This part couples a nutrunner to the spindle of a reaction arm. It must pass 500 N m without slip or noticeable play, carry 30 kg, and preload the spindle's bearings.

Distances run downward from the lower bearing cone's face, on which the part presses.
- Spindle: 34.98 mm round to 13, then a hexagon 27.95 across flats to 43. Its end has three M6 threads on a 12.5 circle, for screws with a washer 37 x 4.
- A shaft seal runs on the part from 0.5 to 7.5 and needs a 45 mm surface. The fixed housing ends at 8; its two side plates, 76 mm apart, reach down to 28.
- Tool side: ISO 9409-1-80-6-M8, with a 50 mm pilot, six M8 on an 80 circle and an 8 mm dowel. Its face lies at most 75 down.
- Workshop air, oil mist. 120 a year.

A hexagon socket, 28 across flats, takes the torque. With 29 mm of contact, the loaded half of each flat sees about 66 MPa on average: 500 N m over six flats at 5.4 mm, on 8.1 x 29 mm each. The pressure rises toward the corners, to about twice that, 132 MPa. 42CrMo4 suits that. The part is turned, broached and drilled, as its shape is round but for the hexagon.

The socket also centres the part, as it has only 0.05 mm of play on the spindle's hexagon. Above it a 35.1 bore, 14 deep, clears the round by 0.12 mm in diameter. The top 10 mm are 45 across for the seal, and their end presses on the bearing. The hub then widens to 64, 2 mm below the housing and 6 mm clear of each side plate.

Below the socket a 38 mm recess takes the washer. The socket ends at 44 and the spindle at 43, so a shim in that 1 mm sets the preload. Torque can't undo the three screws.

The tool face lies at 64. The disc is 100 across and 16 thick, so the M8 threads have two diameters of grip. The 50 mm pilot is 8 deep.

The part in CadQuery (millimetres):

```python
"""Hand flange. The tool face lies at z = 0 and z runs up; the bearing cone's face, from which the brief measures down, is at z = 64."""

from math import cos, radians
import cadquery as cq

SPINDLE_SEAL = 45
DRIVE_HEX = 28
DRIVE_L = 30
PILOT_L = 14
FLANGE_D, FLANGE_T, FLANGE_PCD, FLANGE_PILOT, FLANGE_RECESS = 100, 16, 80, 50, 8  # ISO 9409-1-80-6-M8
FLANGE_HUB = 64
FLANGE_L = 64
FLANGE_BORE = 35.1
END_WASHER_D = 37

FLANGE_SEAT = FLANGE_L - PILOT_L - DRIVE_L

tool_face = cq.Workplane("XY")

# Flange, hub and spindle seal
part = (
    cq.Workplane("XY")
    .circle(FLANGE_D / 2).extrude(FLANGE_T)
    .edges("%CIRCLE").chamfer(1)
    .faces(">Z").workplane()
    .circle(FLANGE_HUB / 2).extrude(FLANGE_L - 10 - FLANGE_T)
    .faces(">Z").edges().chamfer(1)
    .faces(">Z").workplane()
    .circle(SPINDLE_SEAL / 2).extrude(10)
    .faces(">Z").edges().chamfer(0.8)
)

# Pilot recess and end washer's seat, from the tool face
part = (
    part.copyWorkplane(tool_face)
    .circle(FLANGE_PILOT / 2).cutBlind(FLANGE_RECESS)
    .faces("<Z").edges(cq.selectors.RadiusNthSelector(0)).chamfer(0.5)
    .copyWorkplane(tool_face)
    .circle((END_WASHER_D + 1) / 2).cutBlind(FLANGE_SEAT)
)

# Pilot bore from the top, and the drive hexagon
part = (
    part.faces(">Z").workplane()
    .circle(FLANGE_BORE / 2).cutBlind(-PILOT_L)
    .faces(">Z").edges(cq.selectors.RadiusNthSelector(0)).chamfer(0.5)
    .copyWorkplane(tool_face)
    .polygon(6, DRIVE_HEX / cos(radians(30))).cutThruAll()
)

# Six M8 threads at their major diameter, and the reamed dowel hole
result = (
    part.copyWorkplane(tool_face)
    .polarArray(FLANGE_PCD / 2, 30, 360, 6)
    .circle(8 / 2).cutBlind(FLANGE_T)
    .copyWorkplane(tool_face)
    .pushPoints([(FLANGE_PCD / 2, 0)])
    .circle(8 / 2).cutBlind(FLANGE_T)
)
```
